A 600 mm hinge carries the steel lid of a parts washer. It has two leaves, one on the tank and one on the lid, so we need 16,000 leaves a year.

From the hinge axis: the tank offers an upright face 3 mm in front of the axis, flat from 7 to 17 mm below it. The shut lid's top lies 3 mm below the axis and its sheet begins 11 mm in front. The pin is 3 mm stainless wire, 599.4 mm between its heads. The lid turns 54°.

If someone leans on the open lid, the hinge as a whole takes about 700 N. The leaves get painted, and a film of degreaser and grit reaches them.

I want one leaf to serve both sides. Twelve knuckles at 50 mm pitch start one knuckle width in from one end, so a second leaf turned end for end fills the gaps. Each knuckle is 24.4 mm long, which leaves 0.6 mm between neighbours for paint and grit.

The leaf is blanked from 1.21 mm DC01 with its fingers, which are then curled through 285° to a 3.5 mm bore. That gives the wire 0.5 mm of play, and puts the leaf's outer face 3 mm from the axis, where tank and lid expect it.

The leaf reaches 22 mm from the axis. The notches take the first 11 mm, and the solid band behind them gives the lid 11 mm of lap for spot welds. The tank's flat ends 17 mm below the axis, so there the band laps only 6 mm. The tank's spots must sit 12 mm below the axis, in line with that leaf's own knuckles, where the roots of the fingers widen the lap to 10 mm.

Leaning puts about 58 N on each knuckle. At a mean radius of 2.4 mm, that bends the curl's root with 23 MPa, so it will not unroll.

CAD program (FreeCAD, mm):

```python
"""Hinge leaf. The hinge axis is x; the leaf lies under it, toward -y."""

import math

import FreeCAD as App
import Part
from FreeCAD import Vector

MID = 1.21
KNUCKLE, KNUCKLES, KNUCKLE_PLAY, KNUCKLE_R, CURL = 25, 12, 0.6, 1.75, 285
LEAF_T = MID
LEAF_W = 22
NOTCH = 11
HINGE_L = 2 * KNUCKLE * KNUCKLES


def knuckle_starts():
    return [(2 * k + 1) * KNUCKLE - HINGE_L / 2 + KNUCKLE_PLAY / 2 for k in range(KNUCKLES)]


def on_curl(r, angle):
    a = math.radians(angle - 90)
    return Vector(0, r * math.cos(a), r * math.sin(a))


outside = KNUCKLE_R + LEAF_T
outer = [on_curl(outside, a) for a in (0, CURL / 2, CURL)]
inner = [on_curl(KNUCKLE_R, a) for a in (CURL, CURL / 2, 0)]
notch_top = Vector(0, -NOTCH, -KNUCKLE_R)
notch_bottom = Vector(0, -NOTCH, -outside)
profile = Part.Wire([
    Part.Arc(*outer).toShape(),
    Part.LineSegment(outer[-1], inner[0]).toShape(),
    Part.Arc(*inner).toShape(),
    Part.LineSegment(inner[-1], notch_top).toShape(),
    Part.LineSegment(notch_top, notch_bottom).toShape(),
    Part.LineSegment(notch_bottom, outer[0]).toShape(),
])
finger = Part.Face(profile).extrude(Vector(KNUCKLE - KNUCKLE_PLAY, 0, 0))
fingers = [finger.translated(Vector(x, 0, 0)) for x in knuckle_starts()]

length = HINGE_L - KNUCKLE_PLAY
leaf = Part.makeBox(length, LEAF_W - NOTCH, LEAF_T, Vector(-length / 2, -LEAF_W, -outside))

result = leaf.multiFuse(fingers).removeSplitter()
Part.show(result)
```
